Folded banknotes lie on the front of a card wallet, pressed there by a small metal plate. This part holds the plate down and lets a finger lift it.

- Origin: the middle of the strap's run on the wallet's face.
- A hook at each end offers a bar 2.6 mm wide and 0.5 mm thick, its inner edge 35.85 mm from the origin and its underside 0.8 mm above the face. The eye beside the bar is 25 × 1.7 mm.
- The plate is 57.5 mm long and 1.2 mm thick, with slots 29.5 × 2.7 mm centred 24.7 mm either side of the origin.
- The notes are up to 2.5 mm thick, and 3 mm must fit. The plate must press on them, and also stay down when they are gone.
- A finger pulls the plate outward with 15 N.
- No raw end may show.
- Yearly need: 20,000.

The strap has to give under a finger and return, so it is woven polyester elastic, 24 mm wide and 0.8 mm thick. That leaves 0.5 mm each side in the hook's eye, and one ply fits the 0.8 mm under the bar.

It runs behind the plate, out through both slots, over the end bars and down to the hooks. The plate is thus held without a fastener and can still be slid along. With 3 mm of notes the strap is stretched by 20%; without them its path is a little shorter and it stays taut.

Each end goes through the eye, round the bar and back under the strap, where a 3.8 mm lap takes the seam. The raw end is hidden there and stops about 0.5 mm short of the plate.

The tape is cut relaxed, threaded through plate and hooks, then sewn and trimmed. How far it gives at 15 N is to be tested.

The part in OpenSCAD (millimetres):

```openscad
// Cash strap.

$fn = 96;

LENGTH = 86;
BITE = 0.1;
PLATE_T = 1.2;
SLOT_X = 24.7;
STRAP_W = 24;
STRAP_T = 0.8;
STRAP_RISE = 52;   // degrees: through a slot
STRAP_SLOPE = 14;  // degrees: down to a hook
SEAM_LAP = 3.8;
LAP_PLAY = 0.02;
HOOK_W = 6.6;
HOOK_T = 0.5;
BAR_W = 2.6;
HOOK_BEND = 1.5 * HOOK_T;
HOOK_PLAY = 0.2;
NOTES_T = 3;
HOOK_X = LENGTH / 2 + HOOK_PLAY - HOOK_BEND - HOOK_W;

function reversed(list) = [for (i = [len(list) - 1 : -1 : 0]) list[i]];
function heading(from, to) = atan2(to.y - from.y, to.x - from.x);
function left_of(angle) = [-sin(angle), cos(angle)];

// Line through the corners, bent at each one, and shifted to its left by side.
function bent_line(corners, radius, side) =
    let (last = len(corners) - 1)
    [
        corners[0] + side * left_of(heading(corners[0], corners[1])),
        for (i = [1 : last - 1])
            let (
                before = corners[i - 1],
                corner = corners[i],
                after = corners[i + 1],
                along = (corner - before) / norm(corner - before),
                onward = (after - corner) / norm(after - corner),
                turn = atan2(cross(along, onward), along * onward),
                setback = radius * tan(abs(turn) / 2),
                start = corner - along * setback,
                angle = heading(before, corner),
                bend = sign(turn) * radius,
                centre = start + bend * left_of(angle),
                steps = ceil($fn * abs(turn) / 360)
            )
            for (k = [0 : steps])
                centre + (side - bend) * left_of(angle + turn * k / steps),
        corners[last] + side * left_of(heading(corners[last - 1], corners[last]))
    ];

// Behind the plate, out through its slots, round the hooks' bars and back under the seams.
function strap_path(side) =
    let (
        rise = STRAP_RISE,
        slope = STRAP_SLOPE,
        radius = 1.5 * STRAP_T,
        low = NOTES_T - BITE + STRAP_T / 2,
        step = PLATE_T + STRAP_T,
        up_slope = [-cos(slope), sin(slope)],
        slot_in = [SLOT_X - step / 2 / tan(rise), low],
        slot_out = [SLOT_X + step / 2 / tan(rise), low + step],
        loop_x = HOOK_X + BAR_W - STRAP_T / 2,  // the edge of the bar bears in the bend
        fold = [loop_x + radius / tan(slope / 2), STRAP_T / 2],
        shoulder = fold + up_slope * ((slot_out.y - fold.y) / sin(slope)),
        heel = [HOOK_X - radius * tan(rise / 2), fold.y],
        climb = ((fold.x - heel.x) * sin(slope) - STRAP_T - LAP_PLAY) / sin(rise - slope),
        lap = heel + [-cos(rise), sin(rise)] * climb,
        half = [slot_in, slot_out, shoulder, fold, heel, lap, lap + up_slope * SEAM_LAP]
    )
    bent_line(concat([for (p = reversed(half)) [-p.x, p.y]], half), radius, side);

rotate([90, 0, 0])
    linear_extrude(height = STRAP_W, center = true)
        polygon(concat(strap_path(STRAP_T / 2), reversed(strap_path(-STRAP_T / 2))));
```
